A wheel axle of 17 mm has a shoulder on one side of its ball bearing, and this part must hold the bearing's inner ring against that shoulder from the other side, against a pull of 72 N along the axle in sharp turns. With the ring's free face as datum, the inner ring is 21.2 mm across, a circlip 1.2 mm thick lies in front of the outer ring with eyes that come within 10.9 mm of the axis, and the housing round it all narrows to a 30 mm bore. The only access once it is in place is a 7 mm radial hole, 8.5 mm from the datum; it turns with the axle in a damp space and 240 are needed each year.

Only the inner ring may be touched, and the circlip's eyes are in the way. A nose 20 mm across passes them with 0.9 mm to spare and presses on the inner ring alone. It is 3 mm long, so the body stays 1.8 mm clear of the circlip.

The body is 28 mm across and 11 mm long, which leaves about 1 mm all round in the housing. An M6 set screw sits at its middle, 8.5 mm from the bearing, in line with the access hole. The wall gives it 5.5 mm of thread.

The screw presses on the axle and pulls the collar against its far side. At friction 0.12 it needs 72 / (2 x 0.12) = 300 N, which an M6 screw gives many times over.

All of it is round except that thread, so I turn it from free-cutting steel bar, tap it in a jig and have it zinc plated.

CAD program (CadQuery, mm):

```python
"""Lock collar. Its nose holds the bearing's inner ring against the axle's shoulder.

The end away from the bearing lies on z = 0; the nose points up and meets the ring's free face, the datum, at z = 14.
"""

import cadquery as cq

LEAD_IN = 0.5
BEARING_BORE = 17
COLLAR_D, COLLAR_L, NOSE_D, NOSE_L = 28, 11, 20, 3
SET_SCREW_D = 6

collar = (
    cq.Workplane("XY")
    .circle(COLLAR_D / 2)
    .extrude(COLLAR_L)
    .faces(">Z")
    .workplane()
    .circle(NOSE_D / 2)
    .extrude(NOSE_L)
    .faces(">Z")
    .workplane()
    .hole(BEARING_BORE)
    .edges(cq.selectors.RadiusNthSelector(0) + cq.selectors.RadiusNthSelector(-1))
    .chamfer(LEAD_IN)
)

set_screw = (
    cq.Workplane("YZ", origin=(0, 0, COLLAR_L / 2))
    .circle(SET_SCREW_D / 2)
    .extrude(-COLLAR_D)
)
collar = collar.cut(set_screw)  # tapped M6

result = collar
```
